One of the links on which a towed truck's front bumper stands, so that it moves back upright when it touches something.

- Datum: the link's fixed pivot, seen from the side.
- Moving pivot: 130 mm away, 19 mm ahead of the vertical at rest and 19 mm behind it at the end of the stroke.
- Both pivots: steel sleeves, 11.96 mm outside and 9.5 mm long, clamped between a flat face and a washer.
- The link must turn freely and without grease, its fixed pivot 73 mm above a floor that is dusty and washed weekly.
- Load: about 450 N of thrust along the link when the bumper is pushed at its upper edge, and under 100 N of pull when it is pushed at its lower edge.
- One on each side of the truck: 800 a year.

At 450 N strength is no issue; free running and side stiffness are. Each end gets a PTFE-lined flanged bush for the 12 mm sleeve, with a 1 mm wall, so the holes are 14 mm. The bush's flange takes 1 mm of the sleeve's 9.5, and an 8 mm plate then leaves 0.5 mm of side play. That thickness also gives the bushes a long seat, which keeps the link from tilting.

Both holes are countersunk 1 mm x 45°. The bush has a fillet of up to 1 mm under its flange, which could hold the flange as far off a sharp-edged hole, and the side play is only 0.5 mm. The flange faces the truck's middle, and the same link, turned over, fits left and right. I countersink both sides of the plate, so that the bushes can go in from either. That leaves each bush 6 mm of seat.

The ends have a radius of 12 mm and leave 5 mm of steel round each bush. Straight sides join them, so the outline is a plain slot shape.

I cut it by laser from S355 plate and ream both holes, because a laser-cut hole is too rough for a press fit. The distance of 130 mm has to match the other links, or the bumper would tilt and bind. The part is zinc plated against the wash water.

The part in CadQuery (millimetres):

```python
"""Swing link."""

import math
import cadquery as cq


def sin(a): return math.sin(math.radians(a))


def cos(a): return math.cos(math.radians(a))


def polar(r, a): return r * cos(a), r * sin(a)


BUMPER_STROKE = 38  # how far the bumper moves back, to its stop; with the truck's wheels steered past 74 degrees, one end of the bumper meets a fork first, and bends
SWING_L = 130
SWING_T = 8
SWING_R = 12
SWING_PIN_D = 12
BUSH_CHAMFER = 1  # clears the fillet under the bush's flange; on both sides, so that the bushes can go in from either
SWING_LEAN = math.degrees(math.asin(BUMPER_STROKE / 2 / SWING_L))
SWING_TOP = polar(SWING_L, 90 + SWING_LEAN)


def make_swing_link():
    """Origin: its fixed pivot."""
    return (
        cq.Workplane("YZ", origin=(-SWING_T / 2, 0, 0))
        .pushPoints([polar(SWING_L / 2, 90 + SWING_LEAN)])
        .slot2D(SWING_L + 2 * SWING_R, 2 * SWING_R, 90 + SWING_LEAN)
        .pushPoints([(0, 0), SWING_TOP])
        .circle((SWING_PIN_D + 2) / 2)
        .extrude(SWING_T)
        .edges(cq.selectors.RadiusNthSelector(0))  # the holes' edges, not the ends'
        .chamfer(BUSH_CHAMFER)
    )


result = make_swing_link()
```
